Two ring magnets must turn with a servo motor's shaft at a fixed angle to its poles. The shaft seat is 17.97 mm in diameter and begins at a 23 mm shoulder, our datum; centred 17.75 mm behind it is a flat, 1 mm deep and 8 mm long. The tachometer's ring (bore 30, outside 40 mm, six poles round its rim) sits from 4 to 14 mm. The position ring (bore 24, outside 40 mm) sits from 22.5 to 26.5 mm, with a 1 mm steel screen, bore 24.2 mm, directly in front of it. Both rings have a flat 1 mm deep in the bore, which marks a north pole, and are glued. A key can reach the hub only radially, at the shaft's flat. The torque is negligible, the speed 2,000 rpm, and the yearly quantity 2,000.

Angle matters here, not strength. I turn the hub from free-cutting steel bar, which also gives the tachometer ring's field a path behind the magnet.

A collar 34 mm across, from 14 to 21.5 mm, separates the magnets. The tachometer ring butts against its front, the screen and position ring against its rear. The seats are 29.9 and 23.9 mm in diameter, which leaves 0.05 mm for glue all round.

The collar is also the thickest place, with 8 mm of wall over the 18 mm bore. An M4 thread runs through it at 17.75 mm, so the set screw lands on the shaft's flat and fixes the angle as it clamps.

One flat on each seat fits the flat in its ring. Both are milled in line with the thread in the same set-up, so no error of re-clamping comes between the two magnets and the shaft. At the thinner seat, 1.95 mm of wall remains under the flat. Zinc protects the steel.

CAD program (CadQuery, mm):

```python
"""Tachometer hub."""

import cadquery as cq

LEAD_IN = 0.5
GLUE = 0.05
HUB_SEAT = 18
TACHO_MAGNET, POSITION_MAGNET = (30, 40, 10), (24, 40, 4)  # bore, outside, length
HUB_FRONT = 14
HUB_COLLAR = 34
HUB_COLLAR_LONG = 7.5
SCREEN_THICK = 1
MAGNET_FLAT = 1  # in both rings' bores, under the middle of a north pole; the hub's two flats lie in line
HUB_LONG = HUB_FRONT + HUB_COLLAR_LONG + SCREEN_THICK + POSITION_MAGNET[2]
HUB_SCREW, HUB_SCREW_AT = 4, HUB_FRONT + HUB_COLLAR_LONG / 2

HUB_OUTSIDE = [(TACHO_MAGNET[0] / 2 - GLUE - LEAD_IN, 0), (TACHO_MAGNET[0] / 2 - GLUE, LEAD_IN), (TACHO_MAGNET[0] / 2 - GLUE, HUB_FRONT), (HUB_COLLAR / 2, HUB_FRONT),
               (HUB_COLLAR / 2, HUB_FRONT + HUB_COLLAR_LONG), (POSITION_MAGNET[0] / 2 - GLUE, HUB_FRONT + HUB_COLLAR_LONG),
               (POSITION_MAGNET[0] / 2 - GLUE, HUB_LONG - LEAD_IN), (POSITION_MAGNET[0] / 2 - GLUE - LEAD_IN, HUB_LONG)]
HUB_FLATS = [(TACHO_MAGNET[0] / 2 - MAGNET_FLAT - GLUE, 0, HUB_FRONT), (POSITION_MAGNET[0] / 2 - MAGNET_FLAT - GLUE, HUB_FRONT + HUB_COLLAR_LONG, HUB_LONG)]  # from the axis, from, to
HUB_BORE = [(HUB_SEAT / 2 + LEAD_IN, 0), (HUB_SEAT / 2, LEAD_IN), (HUB_SEAT / 2, HUB_LONG)]

hub = cq.Workplane("XZ").polyline(HUB_OUTSIDE + HUB_BORE[::-1]).close().revolve(360, (0, 0, 0), (0, 1, 0))
hub = hub.cut(cq.Workplane("YZ").center(0, HUB_SCREW_AT).circle(HUB_SCREW / 2).extrude(HUB_COLLAR))
for out, start, end in HUB_FLATS:
    flat = cq.Workplane("XY").box(2 * MAGNET_FLAT, HUB_COLLAR, end - start, centered=(False, True, False))
    hub = hub.cut(flat.translate((out, 0, start)))

result = hub
```
